An airspeed tube runs along the top of a small aircraft and needs one support between its tip and its housing.

The tube is Ø4 and its axis lies 3 mm above the deck's centre line, which is the datum. The tip is 74 mm ahead of the support's middle; the housing grips the tube 30.5 mm behind it. The deck is painted polycarbonate, 1 mm thick, and falls 1.2° to each side. Drilling it is not allowed.

Expect knocks of 5 N sideways at the tip when the aircraft is carried. It sits in the airflow, in sun and rain. Quantity: 400 a year.

A knock at the tip is magnified here: 5 N × 104.5 / 30.5 = 17 N sideways, 3 mm above the deck. With no holes allowed, the clip is bonded, and the foot must resist that tilt. A foot 10 wide and 8 long has a modulus of 133 mm³, so the glue sees 17 × 3 / 133 = 0.4 MPa at its edge.

The tube passes through a closed ring, which holds it in every direction. The bore is 4.3, leaving an even film of glue, and the ring's wall is 0.8, to stay small in the airflow. The foot is 2 thick and merges with the ring. It is flat, since the deck falls only 0.1 mm at its edges and glue fills that.

The section is constant along its length. Sintered PA12 needs no tool for so small a piece, and it is built standing on end, so that the bore comes out round.

The model, in CadQuery:

```python
"""Probe clip."""

import cadquery as cq

PLAY = 0.3  # of a seat that is printed or laser-cut, on its diameter or width
DECK = 98
PROBE_D = 4
PROBE_Z = DECK + 3

seat = cq.Workplane("YZ", origin=(-4, 0, PROBE_Z - DECK))

clip = (
    cq.Workplane("XY")
    .box(8, 10, 2, centered=(True, True, False))
    .union(seat.circle(PROBE_D / 2 + 0.95).extrude(8))
    .cut(seat.circle((PROBE_D + PLAY) / 2).extrude(8))
)

result = clip
```
